Please design the inner support for the arm tubes of a crop-spraying drone. Each arm is a 30 mm carbon tube lying midway between two frame plates, whose inner faces are 40 mm apart. A larger fitting holds the tube near the edge of the frame; yours holds it 75 mm further in.

With the tube's axis as datum, each plate offers two M3 screws, 19 mm to either side of the axis and in one line across the tube. When the rotor pulls its full 132 N, 455 mm beyond the outer fitting, the tube levers against your part with 132 x 455 / 75 = 800 N, square to the plates. The tube must not creep or turn over the years. A 3 mm spring pin, 10 mm long, is available for that.

It sits inside the closed bay, with some damp. Quantity: 1,200 a year.

The tube pushes with 800 N toward one plate, so the support should be a solid block between the plates. I mill it from 6061 as a flat piece with one large hole: 40 x 46 mm and 8 mm thick, then anodise it.

The 40 mm height fills the gap between the plates, so the load goes straight into their faces and the screws mainly locate. The thickness comes from the M3 threads in its edges: 8 mm leaves 2.5 mm of metal on each side of them. The 46 mm width leaves the same 2.5 mm outside the threads. They are 10 mm deep.

The bore is 30.1 mm, for a bonded joint with the tube, and has a lead-in on one side. A 3 mm hole from one edge takes the spring pin through the tube's wall. It runs at mid-height, between the ends of the screw holes, so it meets none of them.

The part in build123d (millimetres):

```python
"""Tube support. The tube runs along z, and the plates lie on its faces across x."""

import functools
from build123d import *

TUBE_D = 30
BOND = 0.1  # play of a bonded seat
LEAD_IN = 0.5
PITCH = {2: 0.4, 3: 0.5, 4: 0.7, 5: 0.8}
TUBE_PIN = (3, 10)
PLATE_Z = 20
TAIL_SCREW_Y = 19
SUPPORT_T, SUPPORT_W, SUPPORT_R_CORNER, SUPPORT_THREAD = 8, 46, 1, 10
LOW = (Align.CENTER, Align.CENTER, Align.MIN)


def turned(points):
    """A solid of revolution about z from its (radius, height) corners; a third number rounds the corner."""
    with BuildPart() as solid:
        with BuildSketch(Plane.XZ) as section:
            Polygon(*[corner[:2] for corner in points], align=None)
            for r, z, blend in (corner for corner in points if len(corner) > 2):
                fillet(section.vertices().sort_by_distance((r, z))[0], blend)
        revolve(axis=Axis.Z)
    return solid.part


@functools.cache
def tapped_hole(d, depth, core=None, drilled=None):
    """A blind tapped hole going down from z = 0, with the drill's run-out and point."""
    core = core or d - PITCH[d]
    drilled = drilled or depth + 3 * PITCH[d]
    return turned([(0, 0), (d / 2, 0), (d / 2, -depth), (core / 2, -depth), (core / 2, -drilled), (0, -drilled - 0.3 * core)])


def seat(d, depth):
    """A flat-bottomed bore going down from z = 0, with its lead-in."""
    return turned([(0, 0), (d / 2 + LEAD_IN, 0), (d / 2, -LEAD_IN), (d / 2, -depth), (0, -depth)])


def support_outline():
    with BuildSketch() as outline:
        RectangleRounded(2 * PLATE_Z, SUPPORT_W, SUPPORT_R_CORNER)
    return outline.sketch


with BuildPart() as support:
    extrude(support_outline(), amount=SUPPORT_T)
    with Locations((0, 0, SUPPORT_T)):
        add(seat(TUBE_D + BOND, SUPPORT_T), mode=Mode.SUBTRACT)
    with Locations(*[Pos(way * PLATE_Z, y, SUPPORT_T / 2) * Rot(0, way * 90, 0) for way in (-1, 1) for y in (-TAIL_SCREW_Y, TAIL_SCREW_Y)]):
        add(tapped_hole(3, SUPPORT_THREAD), mode=Mode.SUBTRACT)
    with Locations(Pos(0, 0, SUPPORT_T / 2) * Rot(-90, 0, 0)):
        Cylinder(TUBE_PIN[0] / 2, SUPPORT_W, align=LOW, mode=Mode.SUBTRACT)

result = support.part
```
